On top of a seabed cutter's slewing joint, a lug 152 thick holds the upper kingpin, and it needs stiffening from above. Take the pin's axis as the datum, with x to the rear. The lug's rounded front has a radius of 420 about the axis, and the lug widens to 1,240 at x 1150, where the body begins. The pin pushes sideways with 0.8 MN, centred 140 below the lug's underside, and so tries to tilt it.

A bolted cover 460 across lies on the lug round the pin, and with its bolts and grease nipple stands 38 high. It must stay removable. The piece also carries two upright sonar brackets, at y ±270 to ±308 and x −140 to 460, and a hose manifold held by two M20 bolts at x 650 and 910. The sonar looks forward and steeply down. One is needed a year, for use in sea water.

The pin's force acts 217 mm under the middle of the lug, which makes 0.8 × 0.217 = 0.17 MN·m of tilt. The lug can bear that, but a tilted pin loads its bush at one edge, so stiffness decides. A second plate of 102 mm S355, flame-cut and welded on round its edge, brings the stack to 254. Behind the cover, where the two act as one, that is (254 / 152.4)³ = 4.6 times as stiff. But the plate ends at x 1000, and over the last 150 to the body the lug bends alone. Over the whole 890 from the hole's rear edge to the body, the gain is therefore only 890 / (740 / 4.6 + 150) = 2.9 times. The full 4.6 would take a plate that runs on to x 1150.

A hole of 520 leaves 30 all round the cover. The cover's bolts and nipple lie well below the top face, out of the way of dragging hoses.

The front is an arc of radius 400 whose centre sits 60 behind the pin. This draws its edge back 80 from the lug's, which gives the sonar a freer view down. The sides widen to 1,120 at x 1000, inside the lug's outline, which leaves a ledge for the weld. The manifold's two holes are tapped straight into the plate.

The part in CadQuery (millimetres):

```python
"""Head lug doubler."""

import cadquery as cq

T100 = 101.6
COVER_D = 460
HEAD_DOUBLER_R = 400
HEAD_DOUBLER_X = 60


def feet(xs, y, half):
    """The two bolts of each unit in a row."""
    return [(x + d, y) for x in xs for d in (-half, half)]


lug = (
    cq.Workplane("XY")
    .polyline([(-5, -394), (1000, -560), (1000, 560), (-5, 394)])
    .close()
    .extrude(T100)
)

result = (
    cq.Workplane("XY")
    .moveTo(HEAD_DOUBLER_X, 0)  # set back, so that the sonar looks down over it
    .circle(HEAD_DOUBLER_R)
    .extrude(T100)
    .union(lug)
    .pushPoints([(0, 0)])
    .circle((COVER_D + 60) / 2)
    .cutBlind(T100)
    .pushPoints(feet([780], 0, 130))
    .circle(20 / 2)
    .cutBlind(T100)
)
```
